A tall spray hoop stands astride a robot's body on two legs of 22 mm stainless tube, one on each side, and each leg needs a foot that fixes it to the body's side. The body offers four M5 threads, 24 mm ahead of and behind the leg's axis, at heights of 520 and 636 mm above the ground; the leg runs upright past all four. A push of 200 N rearward at the hoop's top, 1,535 mm up, is shared by both legs, the hoop has to come off for service, and twenty feet are needed a year for wet outdoor use.

Each leg brings 100 N at 957 mm above the middle of the screws, a moment of 96 N m in the plane of the body's side. A flat plate takes that without bending, so the foot is laser-cut from 3 mm 304 and welded to the leg.

The screws lie 62.8 mm from their common centre. Each takes 96,000/(4 x 62.8) = 382 N from the moment, and about 400 N with its share of the push. On a 3 mm plate that is 400/(5 x 3) = 27 MPa under an M5 screw.

The plate is 68 x 138 mm, which leaves 10 mm or more from each hole's centre to the edge. The holes are 6 mm, since a welded hoop never matches its frame exactly. Their centres lie 13 mm from the tube's side, so a key reaches every screw. Corners are rounded to 6 mm.

The model, in FreeCAD:

```python
"""Hoop foot, drawn flat: x runs along the body from the leg's axis, y up from the ground, z out from the body's side."""

import FreeCAD as App
import Part
from FreeCAD import Vector

DECK_Z = 650
SKIN = 1.5
M5_CLEAR = 5.5
TUBE = 25
TOP_Z = DECK_Z - SKIN - TUBE / 2
HOOP_Y = 600
FOOT_T, FOOT_SCREW_Y, FOOT_SCREW_Z = 3, (HOOP_Y - 24, HOOP_Y + 24), (520, TOP_Z)


def holes(d, at):
    return [Part.makeCylinder(d / 2, FOOT_T + 2, Vector(x, y, -1)) for x, y in at]


FOOT_SCREWS = [(y, z) for y in FOOT_SCREW_Y for z in FOOT_SCREW_Z]


def shifted(at, points):
    return [(at[0] + x, at[1] + y) for x, y in points]


middle = sum(FOOT_SCREW_Z) / 2
width = FOOT_SCREW_Y[1] - FOOT_SCREW_Y[0] + 20
height = FOOT_SCREW_Z[1] - FOOT_SCREW_Z[0] + 22

part = Part.makeBox(width, height, FOOT_T, Vector(-width / 2, middle - height / 2, 0))
part = part.makeFillet(6, [e for e in part.Edges if e.BoundBox.ZLength > FOOT_T / 2])
part = part.cut(holes(M5_CLEAR + 0.5, shifted((-HOOP_Y, 0), FOOT_SCREWS)))

result = part
Part.show(result)
```
